This slide joins a lift's nut and rail block to a swivel arm and electronics. Datum: screw axis; y back; z = 0 at the nut's foot.

- Nut: face x -13.5; M3 at y 0, z 6 and 18.
- Rail block: face y 29; M3 on 20 x 20, centred x 0, z 29.
- Swivel: face y 39; M4 at x -29, z -21.5 and -9; 3 mm dowels at x -21.5, z -22 and x 1.5, z -8.
- Sensor flag: same face, M3 at x 10.5, z 11.
- Box: face y -28; M3 at x -12 and 18, z ±10. Leads reach it from the swivel and from an M8 gland on top at (5, -21.5).
- Bracket: face z -26; M4 at x -20.5 and 9.5, y -21.5.
- Fixed column: x -11 to 13, y -12 to 17, held from +x by a rib, x 13 to 27, y -9 to 12, on a beam that begins at x 15.5, y 12. Cable clips: x 17 to 35, out to y -19. Clip block at the column's foot: x 6.5 to 18, out to y -14.
- Drive force 77 N. 120 yearly.

The column is held from +x, so the carriage must reach round it from the other side: a C in plan, 80 mm high. Screwing it up from plates would stack errors between nut, rail and swivel. I mill it from one 6061 block, with the channel and the rail's saddle cut in one set-up.

The front plate is 13 mm thick, the web beside the nut 12.5, and the saddle behind the rail block 10. Running gaps to the column are 3 mm in front and 2.5 mm at the side. The tightest are 1 mm, between the plate and the clip block at the column's foot, and 1.5 mm, between the saddle's free end and the beam. The plate's inside is relieved by 7 mm where it passes the cable clips, which leaves 6 mm of metal and 3 mm of air.

The nut pushes 29 mm from the saddle: 77 x 0.029 = 2.2 N m. Over screws 20 mm apart that is 56 N each.

The swivel's M4 screws enter where web and saddle merge and the metal is 25 mm deep. A 7 mm hole carries its sensor lead to the box, and a pocket turns the gland's cable there.

The model, in OpenSCAD:

```openscad
// Carriage. The screw axis is at x -29.5, y -24. The solid's z = 0 is its underside, 26 below the nut's foot; the heights of screws and neighbours are given 330 higher.

$fn = 96;
eps = 0.01;

LIFT_X = -29.5;  // the lead screw
LIFT_Y = -24;
SWIVEL_X = -81;
SWIVEL_Y = 25;
DOWEL_FIT = 0.02;  // reamed under for a press
LOOM_Y = -45.5;
LIFT_SENSOR_Z = 367;
LIFT_FLAG_D = 7;  // the home sensor sees it in the top 3 mm of the stroke only
LIFT_FLAG_L = 10;
PROFILE_BACK = 16;
BLOCK_Z = 385;
BLOCK_H = 13;
BLOCK_W = 27;
BLOCK_PITCH = 20;
NUT_Z = 356;
NUT_H = 24;
CARRIAGE_Z = 330;
CARRIAGE_H = 80;
CARRIAGE_FRONT = -52;
CARRIAGE_LEFT = -55.5;
CARRIAGE_RIGHT = 5;
CARRIAGE_PLATE_T = 13;
CLIP_WAY_X = -14.5;  // carriage and bracket pass the cable clips here
CLIP_WAY_DEPTH = 7;
CARRIAGE_CORNER = 3.5;
CARRIAGE_CHAMFER = 1.5;
SADDLE_T = 10;
SADDLE_LEFT = -64;
SADDLE_RIGHT = -15.5;
SADDLE_STEP = -10;
CARRIAGE_GLAND = [-24.5, LOOM_Y];
SENSOR_WAY_X = -50;
SENSOR_WAY_D = 7;
CABLE_WAY_Z = 383;
BOX_X = -26.5;
BOX_FLOOR = 4;
SWIVEL_BOARD_Z = 356;
SWIVEL_Z = 317.5;
LUG_W = 20;

// Rotations that point z out of the work
DOWN = [180, 0, 0];
LEFT = [0, -90, 0];
FRONT = [90, 0, 0];
BACK = [-90, 0, 0];

RAIL_Y = LIFT_Y + PROFILE_BACK;
SADDLE_Y = RAIL_Y + BLOCK_H;
WEB_X = LIFT_X - BLOCK_W / 2;
SWIVEL_AT = [SWIVEL_X, SWIVEL_Y, SWIVEL_Z];
plate = CARRIAGE_FRONT + CARRIAGE_PLATE_T;
back = SADDLE_Y + SADDLE_T;

// Metric threads, by nominal diameter
PITCH = [[3, 0.5], [4, 0.7]];
CORE = [[3, 2.5], [4, 3.3], [8, 6.8]];
CLEAR = [[3, 3.4], [4, 4.5]];
COUNTERBORE = [[3, 6.1], [4, 7.6]];

// Fixings: diameter, length, direction, seats
BLOCK_SCREWS = [3, 10, BACK, [for (a = [-1, 1], b = [-1, 1])
    [LIFT_X + a * BLOCK_PITCH / 2, SADDLE_Y + 7, BLOCK_Z + b * BLOCK_PITCH / 2]]];
NUT_SCREWS = [3, 12, LEFT, [for (z = [6, NUT_H - 6]) [WEB_X - 6, LIFT_Y, NUT_Z + z]]];
LUG_SCREWS = [4, 25, BACK, [for (z = [17, 29.5]) SWIVEL_AT + [22.5, 15 - LUG_W / 2, z]]];
LUG_DOWELS = [3, 10, BACK, [for (p = [[30, 16.5], [53, 30.5]])
    SWIVEL_AT + [p[0], -LUG_W / 2, p[1]]]];  // set the swivel parallel to the lift
FLAG_SCREW = [3, 16, BACK, [[SADDLE_RIGHT - LIFT_FLAG_D / 2, back + LIFT_FLAG_L, LIFT_SENSOR_Z]]];
BOX_SCREWS = [3, 10, FRONT, [for (x = [BOX_X - 15, BOX_X + 15], z = [SWIVEL_BOARD_Z - 10, SWIVEL_BOARD_Z + 10])
    [x, CARRIAGE_FRONT - BOX_FLOOR, z]]];
APRON_SCREWS = [4, 25, DOWN, [for (x = [-50, -20])
    [x, CARRIAGE_FRONT + CARRIAGE_PLATE_T / 2, CARRIAGE_Z - 17]]];

// A round hole from start to end below the current place.
module bore(d, start, end) {
    translate([0, 0, -end]) cylinder(d = d, h = end - start);
}

module clear_holes(screws, sunk) {
    d = screws[0];
    for (seat = screws[3]) translate(seat) rotate(screws[2]) {
        bore(lookup(d, CLEAR), -1, screws[1]);
        bore(lookup(d, COUNTERBORE), -sunk, 0);
    }
}

// Blind, with the tap drill's run-out, or on through the wall.
module tap_holes(screws, through = 0, only = undef) {
    d = screws[0];
    pitch = lookup(d, PITCH);
    picked = is_undef(only) ? [for (i = [0 : len(screws[3]) - 1]) i] : only;
    for (i = picked) translate(screws[3][i]) rotate(screws[2]) {
        bore(d, 0, screws[1] + (through > 0 ? through : 2 * pitch));
        if (through == 0) bore(lookup(d, CORE), 0, screws[1] + 4 * pitch);
    }
}

module dowel_holes(pins) {
    reach = pins[1] / 2 + 0.5;
    for (seat = pins[3]) translate(seat) rotate(pins[2])
        bore(pins[0] - DOWEL_FIT, -reach, reach);
}

module plan() {
    polygon([
        [CARRIAGE_LEFT, CARRIAGE_FRONT + CARRIAGE_CHAMFER],
        [CARRIAGE_LEFT + CARRIAGE_CHAMFER, CARRIAGE_FRONT],
        [CARRIAGE_RIGHT - CARRIAGE_CHAMFER, CARRIAGE_FRONT],
        [CARRIAGE_RIGHT, CARRIAGE_FRONT + CARRIAGE_CHAMFER],
        [CARRIAGE_RIGHT, plate],
        [WEB_X, plate],
        [WEB_X, SADDLE_Y],
        [SADDLE_RIGHT, SADDLE_Y],
        [SADDLE_RIGHT, back],
        [SADDLE_LEFT, back],
        [SADDLE_LEFT, SADDLE_STEP],
        [CARRIAGE_LEFT, SADDLE_STEP]
    ]);
}

module carriage() {
    difference() {
        linear_extrude(CARRIAGE_H) plan();

        translate([CLIP_WAY_X, plate - CLIP_WAY_DEPTH, -eps])
            cube([CARRIAGE_RIGHT - CLIP_WAY_X + eps, CLIP_WAY_DEPTH + eps, CARRIAGE_H + 2 * eps]);

        translate([CARRIAGE_RIGHT, plate + eps, CARRIAGE_H]) rotate([90, 0, 0])
            cylinder(r = CARRIAGE_CORNER, h = CARRIAGE_PLATE_T + 2 * eps, $fn = 4);

        // the gland's cable turns into the box here
        translate([CARRIAGE_GLAND[0], CARRIAGE_FRONT + 10.5, CABLE_WAY_Z + 2 - CARRIAGE_Z]) rotate([90, 0, 0])
            linear_extrude(10.5 + eps)
                offset(r = 3.5) square([10 - 2 * 3.5, 16 - 2 * 3.5], center = true);

        translate([CARRIAGE_GLAND[0], CARRIAGE_GLAND[1], CARRIAGE_H]) {
            bore(8, -eps, 8);  // M8
            bore(lookup(8, CORE), -eps, 20);
        }

        translate([SENSOR_WAY_X, CARRIAGE_FRONT, CABLE_WAY_Z - CARRIAGE_Z]) rotate(FRONT)
            bore(SENSOR_WAY_D, -eps, back - CARRIAGE_FRONT + eps);

        translate([0, 0, -CARRIAGE_Z]) {
            clear_holes(BLOCK_SCREWS, sunk = 4);
            clear_holes(NUT_SCREWS, sunk = 7);
            for (screws = [LUG_SCREWS, APRON_SCREWS, FLAG_SCREW]) tap_holes(screws);
            tap_holes(BOX_SCREWS, only = [0, 1]);
            tap_holes(BOX_SCREWS, through = 1, only = [2, 3]);
            dowel_holes(LUG_DOWELS);
        }
    }
}

carriage();
```
